On the flank of a robot's motor hood, users connect an outside cable conduit and two air hoses, and this part carries those fittings. It sits on a flat machined pad; measure from the centre of a 30 mm cable hole in it. Four M4 threads lie at 26 mm fore and aft and 25 mm up and down. Behind the hole, on its level, are two 15 mm hose holes at 68 and 94 mm, and two more M4 threads at 107 mm, 22 mm above and below. The conduit fitting has an M32 x 1.5 thread 11 mm long, and its seat must stand 56 mm off the pad, over the cable hole. The hose couplings have M12 x 1 threads 14 mm long. Cables need room to turn behind the conduit fitting. Expect knocks and dust; 300 a year.

Two heights are needed: a tall block under the conduit fitting and a low plate under the hose couplings. Milling both from one 6061-T6 flat bar avoids a joint to seal, and at 300 a year it needs no tooling.

The block is 66 x 64 mm and 56 high. A 48 mm round room, bored 44 mm deep from the pad side, lets the leads turn, and leaves a 12 mm roof for the fitting's 11 mm thread. The wall round the room is at least 8 mm, enough for knocks. The corner screws run the full height, outside the room.

The tail is 13 mm thick. That gives the couplings nearly their whole thread, and the last millimetre ends in the 15 mm hole behind. Two screws at its far end hold it down when a hose is pulled. All six heads are sunk 3 mm. Overall it is 147 mm long.

CAD program (CadQuery, mm):

```python
"""Conduit box. The cable hole's centre on the pad is at (-182, -109, 0); the box stands off the pad toward -Y, with +X forward and +Z up."""

import cadquery as cq

side_pad_y, side_plate, side_box, side_corner = -109, (-296, -149, 64, 13), (66, 56), 3
side_air, side_screw_edge, side_tail_screws = [-250, -276], 7, 44
screw_hole = (4.5, 7.5, 3)  # M4: clearance, counterbore, counterbore depth
air_thread = (12, 1)
conduit_thread = (32, 1.5)

box_x = side_plate[1] - side_box[0] / 2
side_tail_spots = [(side_plate[0] + side_screw_edge, side * side_tail_screws / 2) for side in (-1, 1)]
side_air_spots = [(x, 0) for x in side_air]
side_plate_top, side_box_top = side_pad_y - side_plate[3], side_pad_y - side_box[1]

pad = cq.Workplane("XZ", origin=(box_x, side_pad_y, 0))
plate_top = cq.Workplane("XZ", origin=(0, side_plate_top, 0))
box_top = cq.Workplane("XZ", origin=(box_x, side_box_top, 0))

plate = (
    cq.Workplane("XZ", origin=((side_plate[0] + side_plate[1]) / 2, side_pad_y, 0))
    .rect(side_plate[1] - side_plate[0], side_plate[2])
    .extrude(side_plate[3])
    .edges("|Y")
    .fillet(side_corner)
)
box = (
    pad.rect(side_box[0], side_plate[2])
    .extrude(side_box[1])
    .edges("|Y")
    .fillet(side_corner)
    .union(plate)
)

# box screws
box = (
    box.copyWorkplane(box_top)
    .rarray(side_box[0] - 2 * side_screw_edge, side_plate[2] - 2 * side_screw_edge, 2, 2)
    .cboreHole(*screw_hole)
)
# tail screws
box = box.copyWorkplane(plate_top).pushPoints(side_tail_spots).cboreHole(*screw_hole)
# air couplings
box = box.copyWorkplane(plate_top).pushPoints(side_air_spots).hole(air_thread[0])
# conduit thread
box = box.copyWorkplane(box_top).pushPoints([(0, 0)]).hole(conduit_thread[0])
# room
box = box.copyWorkplane(pad).circle(48 / 2).cutBlind(side_box[1] - 12)

result = box
```
